- End stop for a swinging forearm: a plate on the forearm runs against a buffer on this pin at both ends of its swing.
- Datum: the underside of a level steel bar, 12 mm thick, that holds the pin upright in a 22.25 mm hole.
- The buffer is a bought polyurethane sleeve, bore 21.5 mm, 38 mm outside, 18 mm long. It sits directly under the bar and must stay on by its own grip.
- The forearm's plate strikes from 2 to 14 mm below the datum, from either side.
- Allow 10 kN sideways for a loaded forearm led into the stop.
- One a machine, 60 a year, indoors.

The blow lands 8 mm under the bar, so the pin is short and stiff. It has play in its hole, so the weld at its upper end, 10 mm higher, must hold it: 10 kN x 18 mm = 180 N m, or 172 MPa in a 22 mm section. S355 bright bar is strong enough and welds to the holder. The weld must fill its recess flush, which makes it 3 mm deep with the pin's chamfer: 158 MPa from bending and 48 MPa from the side load give 165 MPa together, of some 250 MPa allowed.

Bar of 22 mm needs no turning on its diameter. It slips into the holder's hole and stretches the 21.5 mm sleeve by half a millimetre, which holds the sleeve on. A 1 mm chamfer at each end leads the sleeve on.

The pin is 44 mm long. Its upper end stops 2 mm below the top of the holder, which leaves a recess for the weld. That puts 10 mm in the hole and 34 mm below it, of which the sleeve covers 18. It is zinc-plated after welding.

The model, in build123d:

```python
"""Elbow stop pin. z = 0 is its upper end, 10 mm above the datum, and z points down."""

from build123d import *

STOP_PIN_D = 22


def outline(*points):
    """A face through corners (x, y), or (x, y, radius) where they are rounded."""
    if sum(a[0] * b[1] - a[1] * b[0] for a, b in zip(points, points[1:] + points[:1])) < 0:
        points = points[::-1]
    face = Face(Wire.make_polygon([p[:2] for p in points]))
    for x, y, radius in (p for p in points if len(p) == 3):
        face = face.fillet_2d(radius, [face.vertices().sort_by_distance((x, y, 0))[0]])
    return face


def stepped(outside, inside=0, edge=0.5, z=0):
    """Half the section of a turned piece, from steps (diameter, length) along z; every outer corner has a lead-in chamfer."""
    def line(steps):
        ends = [z + sum(s[1] for s in steps[:k]) for k in range(len(steps) + 1)]
        return [Vector(d / 2, ends[k + i]) for k, (d, _) in enumerate(steps) for i in (0, 1)]

    loop = line(outside) + line(inside if isinstance(inside, list) else [(inside, sum(s[1] for s in outside))])[::-1]
    points = []
    for a, p, b in zip(loop[-1:] + loop, loop, loop[1:] + loop[:1]):
        if edge and p.X and (p - a).cross(b - p).Z > 0 and min((p - a).length, (b - p).length) > 2 * edge:
            points += [p + (a - p).normalized() * edge, p + (b - p).normalized() * edge]
        else:
            points.append(p)
    return Plane.XZ * outline(*[(p.X, p.Y) for p in points])


d = STOP_PIN_D
length = 44

with BuildPart() as part:
    revolve(stepped([(d, length)], edge=1), Axis.Z)

result = part.part
```
